A robot's body has a lower and an upper plastic shell, and round the nose a gap is left between them that must be closed against drips and give the front its colour. Heights are from the lower shell's rim at the nose, lengths from the nose's front. The upper shell's edge is at 25 mm. Further back both rims climb: the upper one from 79 to 147 mm, the lower one from 124 to 179 mm, where they meet 93 mm up. From 193 mm back, a foam strip inside the lower rim seals the seam between the shells.

The lower shell is about 350 mm wide with 56 mm corners, 2.5 mm thick, and leans out by 1.5 degrees. A box 180 mm wide fills its middle right up to the rim. Both shells' walls scatter by 0.5 mm, and the upper one must lift off for service. 50 a year.

The band belongs to the lower shell, since the upper one lifts off. A lip reaches 8 mm below the rim behind the lower shell, 2 mm thick with 0.3 mm for adhesive. It is left out across the middle, where the box stands.

At the top the band stops 1.2 mm short of the upper shell at the nose, and up to 1.8 mm short on the slopes, which takes up both walls' scatter. Water could run in through that seam, so a thin upstand, 1.3 mm, rises 5 mm behind the upper shell's skirt at the nose and turns it back. Over the last 35 mm at each end the upper shell draws in just above, and the upstand overlaps its skirt by only 1.3 mm. It still stands 2.5 mm over the seam's lower edge there, which turns drips back, but it is the weak spot in driven rain.

Lip, outer skin and upstand lie at different depths, and the band climbs at both ends. Forming from sheet can't give that in one piece, and a mould this wide doesn't pay at 50 a year. I print it in PA12 powder, which needs no supports under the lip and the upstand, then fill and paint it.

The model, in CadQuery:

```python
"""Nose band. Fills the gap between the shells; its lip is bonded inside the lower one, and its upstand turns the rain behind the top one's skirt.

Z is up, and the lower shell's rim at the nose is at Z 218. The nose points to -Y, with its front at Y -269."""

import math
import cadquery as cq

CHIN_Z = 174
RIM_Z = 311
BAND_LOW = 218
BAND_TOP = 243
LOWER_WALL = 2.5
SEAM = 1.2
LOWER_RIM, LOWER_DRAFT, CHIN_CREASE_Z, CHIN_LEAN = (RIM_Z, 176, -269, 205, 56, 32), 1.5, 205, 24
LOWER_SWEEP, TOP_SWEEP = (-145, -90, 25), (-190, -122, 28)  # the rims' slopes: foot, head, radius
BAND_ROWS = ((BAND_LOW, 175, -267.4, 204, 55, 31), (BAND_TOP, 177, -268.6, 206, 56, 32), (RIM_Z, 176.8, -269.6, 206, 56, 32))
BAND_LIP = 8
BAND_UPSTAND = 5
NOTCH_X = 90


def block(x0, x1, y0, y1, z0, z1):
    return cq.Workplane("XY").box(x1 - x0, y1 - y0, z1 - z0, centered=False).translate((x0, y0, z0))


def rounded(points):
    """A closed outline through (x, y) or (x, y, corner radius)."""
    sketch = cq.Sketch().polygon([p[:2] for p in [*points, points[0]]])
    for x, y, *r in points:
        if r and r[0]:
            sketch = sketch.reset().vertices(cq.selectors.NearestToPointSelector((x, y, 0))).fillet(r[0])
    return sketch.reset()


def plan(z, half, front, rear, r_front, r_rear):
    outline = rounded([(-half, front, r_front), (half, front, r_front), (half, rear, r_rear), (-half, rear, r_rear)])
    return outline.moved(cq.Location(cq.Vector(0, 0, z)))


def inset(row, by, z=None):
    return (row[0] if z is None else z, row[1] - by, row[2] + by, row[3] - by, row[4] - by, row[5] - by)


def wall_row(z, wall=0.0):
    """The lower shell's drafted wall at that height."""
    return inset(LOWER_RIM, wall + (RIM_Z - z) * math.tan(math.radians(LOWER_DRAFT)), z)


def tub(wall):
    """The lower shell's sides and cheeks, that far inside their outer face."""
    crease, low = wall_row(CHIN_CREASE_Z + 0.23 * wall, wall), CHIN_Z - 4
    foot_row = inset(crease, (crease[0] - low) * math.tan(math.radians(CHIN_LEAN)), low)
    return (
        cq.Workplane("XY")
        .placeSketch(plan(*foot_row), plan(*crease), plan(*wall_row(RIM_Z + 20, wall)))
        .loft(ruled=True)
        .edges()
        .filter(lambda e: abs(e.Center().z - crease[0]) < 0.02)
        .fillet(26 - wall)
    )


def rim_line(sweep, low, high, rounded_head=False):
    """A shell's rim seen from the side, from the nose to the tail."""
    foot, head, r = sweep
    return [(-300, low), (foot, low, r), (head, high, r if rounded_head else 0), (300, high)]


LOWER_RIM_LINE = rim_line(LOWER_SWEEP, BAND_LOW, RIM_Z)


def across(outline):
    """A side outline carried over the whole width."""
    return cq.Workplane("YZ", origin=(-200, 0, 0)).placeSketch(outline).extrude(400)


def above(line):
    return across(rounded([*line, (300, 400), (-300, 400)]))


def below(line):
    return across(rounded([(-300, 100), (300, 100), *reversed(line)]))


def band_edge(rise, top):
    """The top shell's rim round the nose, moved up and forward by so much."""
    foot, head, r = TOP_SWEEP
    return rim_line((foot - rise, head - rise, r), BAND_TOP + rise, top, True)


RIM_SEAL_FRONT = LOWER_SWEEP[1] + 14

foot, head, r = LOWER_SWEEP
skin = (
    cq.Workplane("XY")
    .placeSketch(*[plan(*row) for row in BAND_ROWS])
    .loft(ruled=True)
    .cut(below(LOWER_RIM_LINE))
)
upstand = (
    tub(LOWER_WALL + 1)
    .cut(above(band_edge(BAND_UPSTAND, RIM_Z + 2.5)))
    .cut(below(rim_line((foot, head + 14, r), BAND_LOW + 1, RIM_Z - 2)))
    .cut(block(-200, 200, RIM_SEAL_FRONT, 300, 0, 400))
)
band = (
    tub(LOWER_WALL + 0.3)
    .cut(below(rim_line((foot + 5, head + 14, r), BAND_LOW - BAND_LIP, RIM_Z)))
    .cut(block(-NOTCH_X - 1, NOTCH_X + 1, -300, 0, 0, BAND_LOW))
    .union(skin)
    .cut(above(band_edge(-SEAM, RIM_Z - 0.2)))
    .union(upstand)
    .cut(tub(LOWER_WALL + 2.3))
)

result = band
```
